- First link of a robot arm; joins shoulder and elbow, 275 mm apart along y.
- Datum: shoulder axis, z 0 on the base's top surface. Room: z 0 to 72.
- Shoulder reducer, from below: output face at z 8, 85 mm register, sixteen M4 threads on 77 mm.
- Elbow reducer, from above: output face at z 47.5, 70 mm register, sixteen M3 threads on 62 mm. Its 90 mm ring, with its screw heads, hangs down to z 54.5.
- Both reducers need greasing on their axes. A 4 mm key must also reach the M5 screw there, which holds the wave generator on the motor's shaft.
- Stop screws: one M12 hanging at y 109, with blows up to 50 kN; two M8 standing at x ±16, y 171, up to 29 kN (estimates).
- Drive torque: 137 N m at the shoulder, 56 at the elbow. Overhang: 96 N m.
- Deflection matters more than strength. 800 yearly.

Stiffness at low mass asks for a closed box, and a closed box at this volume means a sand casting with a core. The core runs the full length and rests in prints at both open ends, which thin covers close later.

The box is 114 mm wide, 69 deep and has 5 mm walls. It fills z 2 to 71, close to all the room there is. Its sides are crowned by 1.5 mm and lean away from the parting at half height.

Each reducer bolts to a 15 mm floor, with its screws put in from the far side through a 92 mm opening. A 94 mm recess clears the elbow's ring. An M10 x 1 port on each axis serves for grease and for the key.

A 5 mm wall would not hold the stop screws. Two ring ribs, 26 mm wide, stiffen the box there and thicken to 18 mm where the threads are. The M8 heads also sit 2 mm deep in close counterbores, which take part of the blow. Two spare threads allow a narrower elbow range.

CAD program (CadQuery, mm):

```python
"""Inner arm. Its underside lies on z 0, which is 2 mm above the brief's datum."""

import math
import cadquery as cq

L1 = 275
Z_DECK = 252
Z_INNER = 254
Z_OUTER = 331
PITCH = {2.5: 0.45, 3: 0.5, 4: 0.7, 5: 0.8, 6: 1, 8: 1.25, 12: 1.75}
CLEAR = {2.5: 2.9, 3: 3.4, 4: 4.5, 5: 5.5, 6: 6.6, 8: 9}
TAP_DRILL = {2.5: 2.05, 3: 2.5, 4: 3.3, 5: 4.2, 6: 5, 8: 6.8, 12: 10.2}
LEAD_IN = 0.5  # chamfer at the mouth of each seat
STOCK = 2  # on castings


def tan(degrees):
    return math.tan(math.radians(degrees))


J1_GEAR = dict(size=25, ratio=80, od=110, flange=3.3, ring=22, spline_od=85, spline=24, top=34, flex=63.5, outer_pcd=102, inner_pcd=77, m=4, seals=(90, 66))
J2_GEAR = dict(size=20, ratio=50, od=90, flange=3, ring=18.5, spline_od=70, spline=20, top=28.5, flex=50.8, outer_pcd=84, inner_pcd=62, m=3, seals=(74, 53))
GEAR_INNER_SCREWS = 16
MOTOR_WALL = 15  # between a motor's flange and its reducer
GEAR_FLOOR = 15  # under the heads of the output screws
PORT = dict(m=10, pitch=1, length=8, collar=(14, 3), key=5, ring=(10.2, 13.5, 1), spot=(16, 1))  # DIN 908 plug on a DIN 7603 ring
WELL_DEPTH = 26  # the reducer's outer ring and its screw heads lie in it
Z_J1_GEAR = Z_DECK - WELL_DEPTH
J1_STOP_R = 109
J1_STOP_M = 12
ARM_H, ARM_HALF, ARM_CROWN, ARM_END, ARM_EDGE = 69, 57, 1.5, 61, 3
ARM_WALL, ARM_CORE_R, ARM_BOSS_R, ARM_HATCH = 5, 14, 52.5, 92
ARM_RIBS, ARM_RIB_W, ARM_RIB_H = [(J1_STOP_R, -1), (175, 1)], 26, 8  # two ring ribs: y, and the side that takes the stop screws
STOP_WALL = 18  # a rib's thickness on that side
ARM_DISH = 8  # the dishes thin the bosses inside the output screws
J1_SEAT = Z_J1_GEAR + J1_GEAR["top"] - Z_INNER
J2_STOPS = [(-16, 171), (16, 171)]
J2_SPARE_STOPS, SPARE_THREAD = [(-45, 180), (45, 180)], 17  # second places for the stop screws, which narrow the elbow's range
J2_STOP_M, J2_STOP_SEAT = 8, (13.2, 2)  # each head stands in a close counterbore, which takes a part of the blow
END_SCREWS = (103, 57)
END_THREAD = 7.5
LID_SCREWS = (92, 100)
DECK_UNDER = 12
Z_J2_MOTOR = Z_OUTER + DECK_UNDER
Z_J2_GEAR = Z_J2_MOTOR - MOTOR_WALL
J2_SEAT = Z_J2_GEAR - J2_GEAR["top"] - Z_INNER
J1_PORT, J2_PORT = J1_SEAT + GEAR_FLOOR - ARM_DISH - PORT["spot"][1], J2_SEAT - GEAR_FLOOR + ARM_DISH + PORT["spot"][1]  # spot faces in the inner arm
J2_RECESS = (94, J2_SEAT + 4.5)  # clears the outer ring and its screw heads


def at(y, z):
    """A level workplane on the arm's centre line."""
    return cq.Workplane("XY", origin=(0, y, z))


def turned(y, *outline):
    """A solid of revolution about the upright at y from (diameter, z) points."""
    points = [(d / 2, z) for d, z in outline]
    return cq.Workplane("XZ", origin=(0, y, 0)).polyline(points).close().revolve(360, (0, 0), (0, 1))


def drill_depth(m, thread):
    return thread + 3 * PITCH[m]


def point_height(d):
    return d / 2 / tan(70)


def tapped(m, thread):
    """A blind tapped hole with its deeper core hole."""
    core, deep = TAP_DRILL[m], drill_depth(m, thread)
    return turned(0, (0, 0), (m, 0), (m, -thread), (core, -thread), (core, -deep), (0, -deep - point_height(core))).val()


def seat(d, y, mouth, floor):
    """A bore with a lead-in."""
    lead = math.copysign(LEAD_IN, floor - mouth)
    return turned(y, (0, mouth), (d + 2 * LEAD_IN, mouth), (d, mouth + lead), (d, floor), (0, floor))


def along_arm(section, y0, y1, z=ARM_H / 2, radius=0):
    """A bar with crowned sides, which lean away from the parting at half height."""
    half, height, corner = section
    top, wide = height / 2, half + ARM_CROWN
    lean = math.atan2(ARM_CROWN, top)
    bulge = math.hypot(ARM_CROWN, top) / 2 * math.tan((lean - math.radians(1.1)) / 2)
    u = half + ARM_CROWN / 2 + bulge * math.cos(lean)
    v = top / 2 + bulge * math.sin(lean)
    bar = (
        cq.Workplane("XZ", origin=(0, y1, z))
        .moveTo(wide, 0)
        .threePointArc((u, v), (half, top))
        .lineTo(-half, top)
        .threePointArc((-u, v), (-wide, 0))
        .threePointArc((-u, -v), (-half, -top))
        .lineTo(half, -top)
        .threePointArc((u, -v), (wide, 0))
        .close()
        .extrude(y1 - y0)
        .edges("|Y")
        .edges(">Z or <Z")
        .fillet(corner)
    )
    if radius:
        bar = bar.faces("<Y or >Y").edges().fillet(radius)
    return bar


def arm_boss(y, z, height):
    """A reducer's boss, which runs out into both side walls."""
    return (
        at(y, z)
        .circle(ARM_BOSS_R)
        .extrude(height)
        .union(at(y, z).rect(2 * ARM_HALF, ARM_BOSS_R).extrude(height))
        .edges("|Z")
        .filter(lambda e: abs(e.Center().x) < ARM_BOSS_R)
        .fillet(10)
    )


def core_room():
    """The core's room, which runs out through both ends."""
    end, skin = ARM_END + 10, STOCK - 0.5
    hollow = (ARM_HALF - ARM_WALL, ARM_H - 2 * ARM_WALL, ARM_CORE_R)
    ribs = [y + s * ARM_RIB_W / 2 for y, _ in ARM_RIBS for s in (-1, 1)]
    bays = [-end, *ribs, L1 + end]
    room = along_arm(hollow, bays[0], bays[1], radius=3)
    for y0, y1 in zip(bays[2::2], bays[3::2]):
        room = room.union(along_arm(hollow, y0, y1, radius=3))
    eye = (ARM_HALF - STOP_WALL + 2, ARM_H - ARM_WALL - ARM_RIB_H - STOP_WALL, ARM_CORE_R)
    for y, side in ARM_RIBS:
        z = ARM_H / 2 + side * (ARM_WALL + ARM_RIB_H - STOP_WALL) / 2
        room = room.union(along_arm(eye, y - ARM_RIB_W / 2 - 1, y + ARM_RIB_W / 2 + 1, z))
    room = room.cut(arm_boss(0, 0, J1_SEAT + GEAR_FLOOR + skin))
    room = room.cut(arm_boss(L1, ARM_H, J2_SEAT - GEAR_FLOOR - skin - ARM_H))
    for gear, y, face, way in ((J1_GEAR, 0, J1_SEAT + GEAR_FLOOR, 1), (J2_GEAR, L1, J2_SEAT - GEAR_FLOOR, -1)):
        d = gear["inner_pcd"] - 12
        low, high = face - way * ARM_DISH, face + way * STOCK
        room = room.union(turned(y, (0, low), (d - 2 * ARM_DISH, low), (d, high), (0, high)))
    return room


# both faces and both ends are milled
arm = (
    along_arm((ARM_HALF, ARM_H + 2 * STOCK - 1, ARM_EDGE), -ARM_END, L1 + ARM_END)
    .intersect(at(L1 / 2, 0).rect(3 * ARM_HALF, L1 + 4 * ARM_END).extrude(ARM_H))
    .cut(core_room())
)

# the shoulder reducer's seat, hatch and output screws
arm = (
    arm.cut(seat(J1_GEAR["spline_od"], 0, 0, J1_SEAT))
    .cut(seat(ARM_HATCH, 0, ARM_H, J1_SEAT + GEAR_FLOOR))
    .cut(at(0, J1_SEAT).polarArray(J1_GEAR["inner_pcd"] / 2, 0, 360, GEAR_INNER_SCREWS).circle(CLEAR[4] / 2).extrude(GEAR_FLOOR))
)

# the elbow reducer's
arm = (
    arm.cut(seat(J2_RECESS[0], L1, ARM_H, J2_RECESS[1]))
    .cut(seat(J2_GEAR["spline_od"], L1, J2_RECESS[1], J2_SEAT))
    .cut(seat(ARM_HATCH, L1, 0, J2_SEAT - GEAR_FLOOR))
    .cut(at(L1, J2_SEAT).polarArray(J2_GEAR["inner_pcd"] / 2, 0, 360, GEAR_INNER_SCREWS).circle(CLEAR[3] / 2).extrude(-GEAR_FLOOR))
)

# lid screws, tapped through
arm = (
    arm.cut(at(0, ARM_H).rarray(*LID_SCREWS, 2, 2).circle(3 / 2).extrude(-2 * ARM_WALL))
    .cut(at(L1, 0).rarray(*LID_SCREWS, 2, 2).circle(3 / 2).extrude(2 * ARM_WALL))
)

# stop screws
spare = tapped(J2_STOP_M, SPARE_THREAD)
arm = (
    arm.cut(at(0, ARM_H).pushPoints(J2_STOPS + J2_SPARE_STOPS).circle(J2_STOP_SEAT[0] / 2).extrude(-J2_STOP_SEAT[1]))
    .cut(at(0, ARM_H).pushPoints(J2_STOPS).circle(J2_STOP_M / 2).extrude(-STOP_WALL - 1))  # tapped through
    .cut(at(0, ARM_H - J2_STOP_SEAT[1]).pushPoints(J2_SPARE_STOPS).eachpoint(lambda loc: spare.moved(loc), True))
    .cut(at(J1_STOP_R, 0).circle(J1_STOP_M / 2).extrude(STOP_WALL + 1))  # tapped through
)

# Through each port a reducer is greased and its wave generator's screw undone, so that the motor comes out with the arm in place
for y, z, way in ((0, J1_PORT, 1), (L1, J2_PORT, -1)):
    arm = arm.cut(at(y, z).circle(PORT["spot"][0] / 2).extrude(way * PORT["spot"][1]))
    arm = arm.cut(at(y, z).circle(PORT["m"] / 2).extrude(-way * GEAR_FLOOR))  # tapped through

end_screw = tapped(3, END_THREAD)
for y, way in ((-ARM_END, -1), (L1 + ARM_END, 1)):
    end_face = cq.Plane(origin=(0, y, ARM_H / 2), xDir=(1, 0, 0), normal=(0, way, 0))
    arm = arm.cut(cq.Workplane(end_face).rarray(*END_SCREWS, 2, 2).eachpoint(lambda loc: end_screw.moved(loc), True))

result = arm
```
